A round ceramic pot, 130 mm across, stands in the middle of a furnace chamber at up to 1700 °C in air, and this part carries it on two piers. The piers are 120 x 20 mm with round ends and lie along x at y = ±30 from the furnace axis; their tops are cut away over the middle 70 mm, so that they bear only on the outer 25 mm at each end; the pot's foot has to stand 8 mm above their tops, centred on them within 2.5 mm, and neither pot nor support may slide off. Pot, contents and the cover's seal press down with about 85 N, and for renewal the part must lift out through a 160 mm hole in the roof; 20 are made a year.

The roof hole sets the outside: at 150 mm the disc passes with 5 mm to spare all round, so the roof can stay in place when the hearth is renewed.

On top, a rim 4 mm high surrounds a seat of 133 mm, which holds the 130 mm pot within 1.5 mm of the disc's centre. The seat's mouth has a 2 mm chamfer, so that a pot lowered from above finds its way in. Underneath, two round-ended pockets of 122 x 22 mm, 2 mm deep, drop over the piers with 1 mm of play and keep the disc from sliding, so at the drawn sizes the pot stays within 1.5 + 1 = 2.5 mm of the piers' middle, with nothing in hand. The plate is 10 mm thick, which leaves the required 8 mm between pier tops and pot.

I use alumina of at least 99.7 %, pressed and fired, because this grade can be used up to about 1700 °C in air and creeps only slowly under so small a load. Rim, seat and pockets all open along the pressing direction, so the die forms them all. But fired sizes scatter by about 1 %, and pot and piers are fired too: a seat of 134.3 mm round a pot of 128.7 mm, and pockets 123.2 mm long over piers of 118.8 mm, would let the pot stray 2.8 + 2.2 = 5.0 mm, which is 2.5 mm too far; and a pocket of 120.8 mm would not go over a pier of 121.2 mm. The die must therefore be made for a fired seat of 129.4 mm and pockets of 119.6 x 21.5 mm, so that none comes out too wide, and each disc is ground to its measured pot and piers: the seat 1 to 2 mm wider than the pot, the pockets 1 to 2 mm longer and wider than the piers. Then the plays let the pot stray 1 + 1 = 2 mm at most, and 0.5 mm is left for a seat that lies off the pockets' middle.

CAD program (CadQuery, mm):

```python
"""Hearth. The z axis is the furnace's; z = 0 is the disc's underside, 2 mm below the piers' tops."""

import cadquery as cq

PIER_L = 120
PIER_W = 20
PIER_KEY = 2
PIER_PLAY = 2
HEARTH_D, HEARTH_T, HEARTH_RIM = 150, 10, 4  # it lifts out through the 160 mm hole in the roof
LINER_D = 130
SEAT_PLAY = 3
ROD_HEATER_PITCH = 60
PIER_YS = (-ROD_HEATER_PITCH / 2, ROD_HEATER_PITCH / 2)

rim, seat = HEARTH_T + HEARTH_RIM, LINER_D + SEAT_PLAY

hearth = (
    cq.Workplane("XY")
    .circle(HEARTH_D / 2)
    .extrude(rim)
    .faces("<Z or >Z")
    .edges()
    .chamfer(1)
    .copyWorkplane(cq.Workplane("XY", origin=(0, 0, rim)))
    .circle(seat / 2)
    .cutBlind(-HEARTH_RIM)
)
hearth = hearth.faces(">Z").edges(cq.selectors.RadiusNthSelector(0)).chamfer(2)
hearth = hearth.faces(cq.selectors.NearestToPointSelector((0, 0, HEARTH_T))).edges().fillet(1)

pier_seats = (
    cq.Workplane("XY")
    .pushPoints([(0, y) for y in PIER_YS])
    .slot2D(PIER_L + PIER_PLAY, PIER_W + PIER_PLAY)
    .extrude(PIER_KEY)
)

result = hearth.cut(pier_seats)
```
